We need the main seal between the front cover and the housing of a wall-mounted sensor: IPX5, 0 to 55 °C, 50,000 a year.

The case outline is 65.9 wide and 117.1 high, with straight sides, a top arc of radius 120, corners of 8 (top) and 9.5 (bottom), and a lower edge that falls 7° to a central point. The front surface is crowned and drops 4 mm from the centreline to each side. At the lower end it is a ridge that leaves the centreline at 6° to each side; toward the top the ridge fades into a smooth arc.

Measure depth from that surface and inset from the outline. The cover has a groove from inset 1.55 to 2.45, with its floor at depth 1.5 and its mouth at 2.3. The housing's ledge lies at depth 3.7. Walls stand at insets 1.05 and 2.95. The cover is a thin moulding held by six screws, so keep the seal's push low.

The ring has to close a 1.4 mm gap all round a crowned edge without bowing a thin cover much. Silicone at 20 Shore A is soft enough and keeps its spring over the temperature range.

The section is 1.0 wide and 2.8 high. In the 0.9 groove it is gripped by 0.05 on each side, so it stays put while the cover is turned over and fitted. With 0.8 in the groove, 2.0 stands out and closes to 1.4, a squeeze of 30 % at the screws. Away from them the cover creeps under the seal's push; where it creeps most the gap grows by 0.28 to 1.68, which leaves a squeeze of 16 %. Rubber keeps its volume, so at the screws what stands out swells to about 1.4 wide; the walls leave 1.9.

The ring is moulded to the crown rather than flat, so it lies in the groove without being forced. It is compression moulded, with the parting line on its sides, where flash cannot reach either sealing face.

The model, in FreeCAD:

```python
"""Gasket at its free size, from depth 1.2 to 4.0, so it overlaps the groove's floor and the ledge by 0.3 each.

y runs up from the outline's lower point, and z toward the front, whose centreline is at z = 26.
"""

import math
import FreeCAD as App
import Part
from FreeCAD import Vector

LENGTH, WIDTH, DEPTH = 117.1, 65.9, 26.0
TOP_R, TOP_CORNER, LOW_CORNER, VEE = 120, 8, 9.5, 7
CROWN, RIDGE = 4, 6  # the front's fall to each side, and its slope at the ridge's sharp end
COVER = 2.3
GLAND = 1.4
GROOVE = 0.8
GASKET_IN = 1.5
GASKET_W = 1
GASKET_H = 2.8


def slope(degrees):
    return math.tan(math.radians(degrees))


def uprights(block, y):
    """The block's edges along z at the given y."""
    return [
        e for e in block.Edges
        if all(abs(v.Y - y) < 1e-5 for v in e.Vertexes)
        and abs(e.Vertexes[0].X - e.Vertexes[-1].X) < 1e-5
    ]


def outline(side=0, point=2):
    """The case seen from the front, set in by side, as a block."""
    half = WIDTH / 2 - side
    foot, head = side + half * slope(VEE), LENGTH - TOP_R + math.sqrt((TOP_R - side) ** 2 - half**2)
    lines = Part.makePolygon([
        Vector(-half, head, 0),
        Vector(-half, foot, 0),
        Vector(0, side, 0),
        Vector(half, foot, 0),
        Vector(half, head, 0),
    ])
    arc = Part.Arc(Vector(half, head, 0), Vector(0, LENGTH - side, 0), Vector(-half, head, 0))
    block = Part.Face(Part.Wire(lines.Edges + [arc.toShape()])).extrude(Vector(0, 0, DEPTH + 1))
    block = block.makeFillet(TOP_CORNER - min(side, 4), uprights(block, head))
    block = block.makeFillet(LOW_CORNER - min(side, 4), uprights(block, foot))
    return block.makeFillet(point, uprights(block, side))


def bezier(*poles):
    curve = Part.BezierCurve()
    curve.setPoles(list(poles))
    return curve.toShape()


def before(depth, reach=2):
    """All that lies before a surface depth behind the front: a ridge at the lower end that fades into an arc at the top."""
    top, half = DEPTH - depth, WIDTH / 2 + reach
    sections = []
    for y in (-reach, LENGTH + reach):
        ridge = slope(RIDGE) * (1 - y / LENGTH)
        fall = ridge * half + (CROWN - ridge * WIDTH / 2) * (2 * half / WIDTH) ** 2
        left, right = Vector(-half, y, top - fall), Vector(half, y, top - fall)
        middle_top = Vector(0, y, top)
        shoulder = top - ridge * half / 2
        lines = Part.makePolygon([right, Vector(half, y, 2 * DEPTH), Vector(-half, y, 2 * DEPTH), left])
        sections.append(Part.Wire([
            bezier(left, Vector(-half / 2, y, shoulder), middle_top),
            bezier(middle_top, Vector(half / 2, y, shoulder), right),
        ] + lines.Edges))
    return Part.makeLoft(sections, True, True)


def band(inset, width, front, back):
    """A ring along the case's edge, between two depths behind the front."""
    ring = outline(inset).cut(outline(inset + width))
    return ring.common(before(back)).cut(before(front))


middle = COVER + (GLAND - GROOVE) / 2
gasket = band(GASKET_IN, GASKET_W, middle - GASKET_H / 2, middle + GASKET_H / 2)

result = gasket
Part.show(result)
```
